- Hub of a free-running 140 mm wheel on a pool-cleaning robot.
- Datum: inner edge of the rim, measured outward along the axle.
- Runs directly on a 12 mm stainless axle, in water, at about 40 rpm. The axle ends at +21.5; a 12 mm barrel on the cap fills the bore from there.
- A washer's face stands at -10.2; a round cap, 33 mm across, keeps it on at +28. They leave it 0.7 mm of end float, and both rub lightly.
- A soft tyre with a free bore of 122.8 mm is stretched on by hand and must not walk off. The tyre's outer lip reaches in to 120 mm diameter from +33.5 to +37.
- Load: 16 N in air, 48 N in a knock.
- Sun, chlorine and sand.
- Quantity: 80,000 a year.

ASA keeps its colour and strength in sun, and the hub is moulded in one piece with the bearing. The bore is 12.3 mm at its waist and opens slightly toward both ends, so core pins draw from each side. It is 37.5 mm long, but its flare lets the wheel rock: with 0.15 mm of play all round at the waist and 0.35 mm at the inner end, 28 mm away, the wheel tilts by up to 1° each way, or 1.25 mm at the tread. A slow, free-running wheel can bear that. Water lubricates the bore.

The rim is 125.6 mm across, which stretches the tyre by about 2%. A barb near the inner edge stands 1.1 mm higher and keeps the tyre from creeping off outward; a step at the outer edge takes the tyre's lip and stops it the other way.

Walls are about 2.4 mm; the bearing's tube is 2.6 to 3.1 mm, and the corner of the step for the tyre's lip thins to 1.7 mm. Ten radial ribs on the inner side join the bearing's tube to the rim, so the dished face need not be thick. The face has four swept fins, hollow behind to keep the wall even. A 34 mm recess at the centre takes the cap. The mould parts at the barb, where the tyre hides the line and the gate.

CAD program (CadQuery, mm):

```python
"""Wheel hub."""

import math
import cadquery as cq

HUB_W = 36.5
HUB_R = 62.8
HUB_FACE_R = 60
HUB_WALL = 2.4
HUB_BARB = (63.9, 5)
HUB_SEAT, HUB_DISH, HUB_BOSS, HUB_BORE, HUB_WAIST = 27.5, 29.5, 10, 12.3, 18
HUB_RIBS = 10
HUB_FINS = 4
FIN, FIN_FOOT, FIN_TOP = [(25, 40), (40, 48), (64, 69), (64, 111)], 3, (33.8, 36.2)  # (radius, angle): point, curved edge, straight edge


def sin(angle):
    return math.sin(math.radians(angle))


def cos(angle):
    return math.cos(math.radians(angle))


def revolved(points):
    """A closed outline of (radius, z) points, revolved about Z."""
    return cq.Workplane("XZ").polyline(points).close().revolve(360, (0, 0, 0), (0, 1, 0))


def turned(shape, angle):
    return shape.rotate((0, 0, 0), (0, 0, 1), angle)


def hub_fins(inset):
    """Swept fins that stand in the dished face, and run out at its rim."""
    point, middle, heel, toe = [(r * cos(a), r * sin(a)) for r, a in FIN]
    sections = []
    for z, grow in ((HUB_DISH - 1, FIN_FOOT), (HUB_W, 0)):
        section = (
            cq.Workplane("XY", origin=(0, 0, z - inset))
            .moveTo(*point)
            .threePointArc(middle, heel)
            .lineTo(*toe)
            .close()
            .offset2D(grow - 0.1 - 0.7 * inset, "intersection")
        )
        sections.append(section.val())
    fin = cq.Workplane(obj=cq.Solid.makeLoft(sections, True)).intersect(
        revolved([(20, 0), (HUB_FACE_R - 2.7, 0), (HUB_FACE_R - 2.7, FIN_TOP[1] - inset), (20, FIN_TOP[0] - inset)])
    )
    return [turned(fin, 360 * k / HUB_FINS) for k in range(HUB_FINS)]


def hub_dish():
    """The hollow of the wheel's face."""
    dish = (
        cq.Workplane("XZ")
        .moveTo(17.2, HUB_DISH)
        .threePointArc((38, HUB_DISH + 2.9), (HUB_FACE_R - 2, HUB_W))
        .lineTo(HUB_FACE_R - 2, HUB_W + 2)
        .lineTo(0, HUB_W + 2)
        .lineTo(0, HUB_DISH)
        .close()
        .revolve(360, (0, 0, 0), (0, 1, 0))
    )
    for fin in hub_fins(0):
        dish = dish.cut(fin)
    return dish


bore, boss, under = HUB_BORE / 2, HUB_BORE / 2 + 2.8, HUB_SEAT - HUB_WALL
crest, z = HUB_BARB
barb = [(HUB_R + 0.2, z), (crest, z), (crest - 0.05, z + 1.6), (HUB_R + 0.25, z + 5)]

room = revolved([(boss, -HUB_BOSS - 1), (HUB_R - 1.9, -HUB_BOSS - 1), (HUB_R - HUB_WALL, HUB_W - 6), (HUB_FACE_R - 2.5, HUB_W - 2.8), (38, HUB_DISH + 0.3),
                 (20, HUB_DISH - 2.3), (18.5, under), (boss + 0.4, under)])
for fin in hub_fins(HUB_WALL):
    room = room.union(fin)

rib = (
    cq.Workplane("XZ")
    .polyline([(bore + 1, -3), (16, -3), (HUB_R - 3, 2), (HUB_R, 2), (HUB_R, HUB_W), (bore + 1, HUB_W)])
    .close()
    .extrude(2, both=True)
    .intersect(
        cq.Workplane(cq.Plane(origin=(35, 0, HUB_W), xDir=(1, 0, 0), normal=(0, 0, -1)))
        .rect(80, 1.9)
        .extrude(HUB_W + 5, taper=0.5)
    )
)
for k in range(HUB_RIBS):
    room = room.cut(turned(rib, 360 * k / HUB_RIBS))

hub = (
    revolved([(bore + 0.2, -HUB_BOSS), (boss + 1, -HUB_BOSS), (boss + 1, 0), (HUB_R + 0.1, 0), *barb, (HUB_R, HUB_W - 3), (HUB_FACE_R, HUB_W - 3), (HUB_FACE_R - 0.05, HUB_W),
              (17.2, HUB_W), (17, HUB_SEAT), (bore + 0.25, HUB_SEAT), (bore, HUB_WAIST)])
    .cut(room)
    .cut(hub_dish())
)

result = hub
```
